- Gives a powered hand's hard palm some grip under the little finger, so that a held object of up to 0.5 kg doesn't slide.
- Lies on a flat, painted nylon face. Datum: the middle of that face's edge at the knuckles; x runs toward the fingers, y toward the little finger.
- Free area: x from 0 to -17 mm, y from 10 to 40 mm. Two other pads lie beyond it.
- Closing fingers press objects against it; nothing slides along it by design.
- Dry rooms, skin contact, occasional wiping.
- 20 a year. The outline may change between lots.

A soft, flat layer with high friction is all that's needed, so it is nitrile rubber sheet, 1.5 mm thick and bonded down over its whole back. A laser cuts it: the outline can change from lot to lot without a die, and the holes come in the same pass.

Natural rubber would grip at least as well, but it can carry latex proteins, and the pad touches skin, so anyone with a latex allergy might react to it. Nitrile rubber has none, and is cut and bonded in the same way.

- The outline has five corners and covers x -1 to -14.9 and y 12.6 to 36 once they are rounded. That stays 1 mm inside the face's edge at the knuckles, where a flush pad would be caught and peeled.
- The corners are rounded to 1.5 mm, since sharp ones lift first.
- Staggered 1.1 mm pores at 3.2 mm pitch go right through. They keep clear of the outline, so that no thin strip is left to tear.

The model, in CadQuery:

```python
"""Little pad."""

import math
import cadquery as cq

PAD_T = 1.5  # nitrile rubber sheet: no latex against the skin
PALM_PADS = {  # each pad's corners on the palm's flat face, x and y from the datum
    "Index pad": [(-1, -35), (-1, -9), (-10, 1), (-19, -9), (-15, -24)],
    "Heel pad": [(-18, -19.5), (-21.5, -8), (-17, 0), (-33, 20), (-36, 6), (-28, -13)],
    "Little pad": [(-1, 12), (-1, 36), (-9, 36), (-15, 28), (-12, 16)],
}
PAD_R, PORE_D, PORE_PITCH = 1.5, 1.1, 3.2


def sin(a):
    return math.sin(math.radians(a))


def pad_outline(name):
    outline = cq.Face.makeFromWires(cq.Wire.makePolygon(PALM_PADS[name], close=True))
    return outline.fillet2D(PAD_R, outline.Vertices())


def pores(outline, edge=PORE_D):
    """A staggered pattern of pores that keeps clear of an outline's edge."""
    box, wire = outline.BoundingBox(), outline.outerWire()
    rows, columns = range(int(box.ylen / (PORE_PITCH * sin(60))) + 1), range(int(box.xlen / PORE_PITCH) + 1)
    grid = [(box.xmin + (i + j % 2 / 2) * PORE_PITCH + edge, box.ymin + j * PORE_PITCH * sin(60) + 2 * edge) for j in rows for i in columns]

    def is_clear(p):
        point = cq.Vertex.makeVertex(*p, 0)
        return outline.distance(point) < 1e-6 and wire.distance(point) > edge + PORE_D / 2

    return [p for p in grid if is_clear(p)]


name = "Little pad"

outline = pad_outline(name)
result = (
    cq.Workplane("XY")
    .add(outline.outerWire())
    .toPending()
    .extrude(PAD_T)
    .pushPoints(pores(outline))
    .circle(PORE_D / 2)
    .cutThruAll()
)
```
